- Middle of three supports for a drone's aileron, which turns 20° each way on a 3 mm carbon rod.
- Datum: the rod's axis at mid-span of the aileron.
- It is carried by an upright plywood web 3 mm thick, whose front face is 12.5 mm ahead of the axis. The web's opening can be cut to suit.
- Ahead of the web, a pocket in the foam leaves 17 mm across, 10.6 mm in height and 2.5 mm in depth.
- The aileron's nose has a radius of 8.5 mm about the axis. For this part it is cut open over 15 mm of the span, from its front to 2.5 mm ahead of the axis. Inside it, two blocks leave a gap of 12 mm along the span; they bear on this part to keep the aileron in place.
- Loads: 125 N fore or aft from the servo's rod, and 35 N up or down from the air.
- The rod is pushed in blind from the wing's root.
- 80 a year.

Assembly decides the shape: the arm goes through the web from the front until a flange of 16 x 10 x 2 mm stops it, and is glued there. When the servo pushes the aileron aft, the flange bears on the wood and the glue is not alone.

The arm is 11 mm wide, which leaves 0.5 mm on each side between the aileron's blocks. Its 5.6 mm height clears the edges of the nose's opening by about 3 mm at full travel. The air's 35 N on a 12.5 mm lever bends it to about 8 MPa, and the servo's 125 N puts about 5 MPa into the walls beside the bore. Sintered nylon bears both and runs dry on the carbon rod.

The bore is 3.25 mm, loose enough for three supports in a row. Both mouths are funnels about 4.4 mm wide, since nobody sees the rod's tip arrive.

The part in CadQuery (millimetres):

```python
"""Aileron hinge arm."""

import cadquery as cq

THIN_PLY = 3
WING = {"hinge": 155, "flap_radius": 8.5}
HINGE_BORE = 3.25
HINGE_ARM = (11, 5.6)


def flap_front(panel):
    """The rear face of the web that closes the panel ahead of its flap."""
    return panel["hinge"] - panel["flap_radius"] - 1


panel = WING

(wide, high), web = HINGE_ARM, flap_front(panel) - THIN_PLY - panel["hinge"]

foot = (
    cq.Workplane("XZ", origin=(0, web, 0))
    .rect(wide + 5, high + 4.4)
    .extrude(2)
    .edges("|Y")
    .fillet(2)
)
hinge_bore = cq.Workplane("YZ").circle(HINGE_BORE / 2).extrude(wide / 2 + 1, both=True)

arm = (
    cq.Workplane("YZ")
    .moveTo(web, -high / 2)
    .lineTo(0, -high / 2)
    .threePointArc((high / 2, 0), (0, high / 2))
    .lineTo(web, high / 2)
    .close()
    .extrude(wide / 2, both=True)
    .union(foot)
    .cut(hinge_bore)
)

# The funnels at both ends of the hinge bore
arm = arm.edges("%CIRCLE").edges(cq.selectors.RadiusNthSelector(0)).chamfer(0.6)

result = arm
```
